Four 3.2 mm cables and seven thin wires run through the middle of a hollow gear in a robot's forearm. They twist by ±185° as the forearm rolls. The gear's inner shaft, bore 19 mm, spins at over 3,000 rpm, and they must never touch it. Design the tube that protects them.

Datum: the gear's output face; forward is towards the tool.
- The output has a recess 35 mm across and 2 mm deep, and a bore of 18.1 mm behind it.
- A bearing ring, bore 35 mm and 15 mm wide, sits on the face. The tube must centre it on the output.
- The forearm's spigot, 35 mm outside and 30 mm inside, ends 12 mm ahead of the datum. It must clamp the bearing, not the tube.
- An oil seal for an 18 mm shaft sits 57 to 61 mm behind the datum; the housing ends at 63 mm.

The tube turns with the forearm. Quantity: 1,200 a year.

The tube is a collar and a thin tail, turned from 303 stainless bar, which won't rust under the seal's lip.

The 34.96 mm collar reaches from the bottom of the output's recess into the bearing ring, and so centres one on the other. It ends 0.3 mm short of the spigot, so the forearm clamps only the bearing. A step of 30 mm diameter at its front makes room for a 2 mm O-ring, squeezed to 1.6 mm against the spigot. This holds the tube down and makes it turn with the forearm.

The tail is 18 mm outside, for the seal, and 15 mm inside, leaving a 1.5 mm wall and 0.5 mm of air to the fast shaft. At 77 mm overall, it stands 2.3 mm out of the housing. Its end tapers only to 17.4 mm and could catch the seal's lip, which is about 17 mm wide when free. So the tube must go in behind a plug that tapers from 17.4 to 16 mm and is drawn out at the rear.

Both mouths are eased. The front one opens from 15 to 26 mm, so the twisting cables meet no sharp edge there. The rear one has a 1 mm radius between bore and end face. A slim flare to 16.4 mm would end in a corner of about 103°, on which they could rub. The wall has room for the radius: 0.2 mm of flat end face is left around it.

The model, in FreeCAD:

```python
"""Cable tube. Its collar centres the gear's output in the A4 bearing; the front mouth is flared, the rear one rounded.
z = 0 is the tube's front end, 11.7 mm ahead of the brief's datum, and z runs backwards."""

import math

import FreeCAD as App
import Part
from FreeCAD import Vector

LEAD = 0.5  # lead-in chamfer
PLAY = 0.04  # off the diameter of a pilot
O_RING_SEAT = 1.6  # between the faces that squeeze a cord of 2
A4_BEARING = (35, 95, 15, 62)
A4_SEAL = (18, 24, 4)
FORK_SPIGOT, TUBE_SINK = 3, 2  # into the A4 bearing, and into the gear's output
TUBE_GAP, TUBE_RING = 0.3, 30  # the forearm clamps the bearing alone, and holds the cable tube through an O-ring
TUBE_BORE, TUBE_COLLAR, TUBE_L = 15, A4_BEARING[2] - FORK_SPIGOT + TUBE_SINK - TUBE_GAP, 77


def turned(profile):
    """Revolves corners (diameter, height) or (diameter, height, fillet) about the z axis.
    A fillet rounds the top corner of a bore."""
    points, arcs = [], []
    for d, h, *fillet in profile:
        if fillet:
            radius = fillet[0]
            start, end = Vector(d / 2 + radius, 0, h), Vector(d / 2, 0, h - radius)
            bend = radius * (1 - math.sqrt(0.5))
            arcs.append((start, Vector(d / 2 + bend, 0, h - bend), end))
            points += [start, end]
        else:
            points.append(Vector(d / 2, 0, h))
    edges = []
    for a, b in zip(points, points[1:] + points[:1]):
        arc = [p for p in arcs if p[0] is a and p[2] is b]
        edges.append(Part.Arc(*arc[0]).toShape() if arc else Part.LineSegment(a, b).toShape())
    return Part.Face(Part.Wire(edges)).revolve(Vector(0, 0, 0), Vector(0, 0, 1), 360)


TUBE_STEP = O_RING_SEAT - TUBE_GAP
TUBE_OUTSIDE = [(TUBE_RING, 0), (TUBE_RING, TUBE_STEP), (A4_BEARING[0] - PLAY - 2 * LEAD, TUBE_STEP), (A4_BEARING[0] - PLAY, TUBE_STEP + LEAD),
                (A4_BEARING[0] - PLAY, TUBE_COLLAR), (A4_SEAL[0], TUBE_COLLAR), (A4_SEAL[0], TUBE_L - 1), (A4_SEAL[0] - 0.6, TUBE_L)]
TUBE_INSIDE = [(TUBE_BORE, TUBE_L, 1), (TUBE_BORE, 12), (TUBE_BORE + 3, 5), (TUBE_BORE + 11, 0)]  # the rear radius spares the twisting cables

result = turned(TUBE_OUTSIDE + TUBE_INSIDE)
Part.show(result)
```
